- Four of these carry the handrail of a wheeled lamp tower, two at each end.
- Datum: the tower's axis and the floor.
- Top: the handrail, a 19 mm round tube that runs level across the post, its centre 318 mm from the axis and 1,060 mm up.
- Foot: a 6 mm steel plate on the base's end wall, its middle 250 mm from the axis and 255 mm up. It leans 6° inward at the top and has a 19.8 mm hole for the post.
- The post is fixed permanently to both.
- Load: 50 N sideways at the rail for each post, when staff push with 200 N.
- It stands in front of UV-C lamps, so it should throw little shadow.
- Hands and disinfectant touch it every day. 1,000 a year.

A thin post throws the least shadow, so bending strength decides how thin it can be. The lever is 1,060 - 255 = 805 mm, which gives 40 N·m at the foot. A 19 x 2.5 mm tube has 475 mm³, so the stress is 85 MPa, well below the 205 MPa or so at which 304 yields. Stainless also needs no paint that hands and disinfectant would wear off.

The post drops straight from the rail and turns inward through one 38 mm bend. The level end that follows has about 27 mm of straight tube outside the plate, so the weld there is clear of the bend. It enters the leaning plate square to the tower, which is why that hole is a little larger than the tube.

The top is coped to the rail's 19 mm diameter. The two tubes then meet all round, and the weld has no gap to bridge.

The part in OpenSCAD (millimetres):

```openscad
// Post. The origin is on the handrail's centre line, 318 mm out from the tower's axis and 1,060 mm above the floor; -X points in toward the tower.

$fn = 192;

RAIL_D = 19;
RAIL_WALL = 2.5;
RAIL_X = 318;
RAIL_Z = 1060;
POST_BEND = 38;
POST_TOP = RAIL_Z - 4;
POST_PLATE_T = 6;
GUARD_SLEEVE_L = 4;
COVER_WALL = 3.5;
NICHE_X = 253;
NICHE_Z = 190;
NICHE_DRAFT = 6;
WALL_Z = 255;  // height of the plate's middle on the base's end wall, which is the back of a niche
WALL_X = NICHE_X - (WALL_Z - NICHE_Z) * tan(NICHE_DRAFT);
POST_PLATE_OUT = GUARD_SLEEVE_L - COVER_WALL;
POST_Z = WALL_Z + (POST_PLATE_OUT + POST_PLATE_T / 2) * sin(NICHE_DRAFT);
eps = 0.01;

// A round bar along the post's centre line, longer by over at both ends
module post_bar(d, over = 0) {
    top = POST_TOP - RAIL_Z;
    bottom = POST_Z - RAIL_Z;
    end = round(WALL_X) + 2 - RAIL_X;
    bend_z = bottom + POST_BEND;

    translate([0, 0, bend_z - eps])
        cylinder(d = d, h = top - bend_z + eps + over);

    translate([-POST_BEND, 0, bend_z])
        rotate([-90, 0, 0])
            rotate_extrude(angle = 90)
                translate([POST_BEND, 0])
                    circle(d = d);

    translate([-POST_BEND + eps, 0, bottom])
        rotate([0, -90, 0])
            cylinder(d = d, h = -POST_BEND - end + eps + over);
}

module post() {
    difference() {
        post_bar(RAIL_D);
        post_bar(RAIL_D - 2 * RAIL_WALL, over = 1);
        // coped to the handrail
        rotate([90, 0, 0])
            cylinder(d = RAIL_D, h = 2 * RAIL_D, center = true);
    }
}

post();
```
